To tension the belt of a wet tile saw, the motor's foot has to be drawn backward over the head casting by one screw. Measure x back from the foot's front edge and z up from the surface it stands on. The foot is 120 mm long and 10 mm thick, with a channel 24 mm wide and 8 mm high under its whole length. The casting is 4 mm thick there, with a 28 x 23 mm window centred at x = 108. Its rear wall is at x = 136 and has a clearance hole for an M4 screw at z = -16. The motor moves 4 mm each way, against a belt pull of up to 150 N. Spray gets in. The yearly quantity is 3,000.

The screw pulls below the casting and the foot must be pulled above it, so the piece is a strip with one end down and the other up. It is laser cut from 4 mm S235, folded twice and zinc plated.

The strip is 20 mm wide and lies in the foot's channel with 2 mm free on each side. At the front it turns up 20 mm above the surface and bears on the foot's edge. At the rear it drops through the window to z = -25, with room to move both ways.

The M4 thread is cut straight into the lower leg, nearly six turns in 4 mm of steel, so there is no loose nut under the casting.

The screw pulls 18 mm below the strip's middle. That gives 150 x 18 = 2,700 N·mm on 53 mm³, or 51 MPa.

CAD program (CadQuery, mm):

```python
"""Motor clip, drawn where it sits in the saw.

x runs forward and z up from the blade's axis; y = 0 is the strip's middle.
The foot's front edge is at x = -131.7 and the surface it stands on at z = 44.
"""

from math import pi, sqrt
import cadquery as cq

PITCH = 5
BELT_TEETH = 115
TEETH = (13, 39)
R1, R2 = (n * PITCH / (2 * pi) for n in TEETH)
RUNS = BELT_TEETH * PITCH - pi * (R1 + R2)
CENTRES = (RUNS + sqrt(RUNS**2 - 8 * (R2 - R1) ** 2)) / 4
MOTOR_Z = 111
MOTOR_X = -sqrt(CENTRES**2 - MOTOR_Z**2)
SEAT_Z = 44
FOOT_L = 120
CLIP_T = 4
CLIP_X = -240
CLIP_SCREW_Z = 28


def near(x, z):
    return cq.selectors.NearestToPointSelector((x, 0, z))


t, hook = CLIP_T, MOTOR_X + (FOOT_L + CLIP_T) / 2
clip = (
    cq.Workplane("XZ")
    .polyline([
        (CLIP_X - t / 2, CLIP_SCREW_Z - 9),
        (CLIP_X - t / 2, SEAT_Z + t),
        (hook - t / 2, SEAT_Z + t),
        (hook - t / 2, SEAT_Z + 20),
        (hook + t / 2, SEAT_Z + 20),
        (hook + t / 2, SEAT_Z),
        (CLIP_X + t / 2, SEAT_Z),
        (CLIP_X + t / 2, CLIP_SCREW_Z - 9),
    ])
    .close()
    .extrude(10, both=True)
)
clip = clip.edges(near(CLIP_X + t / 2, SEAT_Z) + near(hook - t / 2, SEAT_Z + t)).fillet(t)
clip = clip.edges(near(CLIP_X - t / 2, SEAT_Z + t) + near(hook + t / 2, SEAT_Z)).fillet(2 * t)

screw_hole = cq.Workplane("YZ", origin=(CLIP_X - t / 2, 0, CLIP_SCREW_Z)).circle(4 / 2).extrude(t)

result = clip.cut(screw_hole)
```
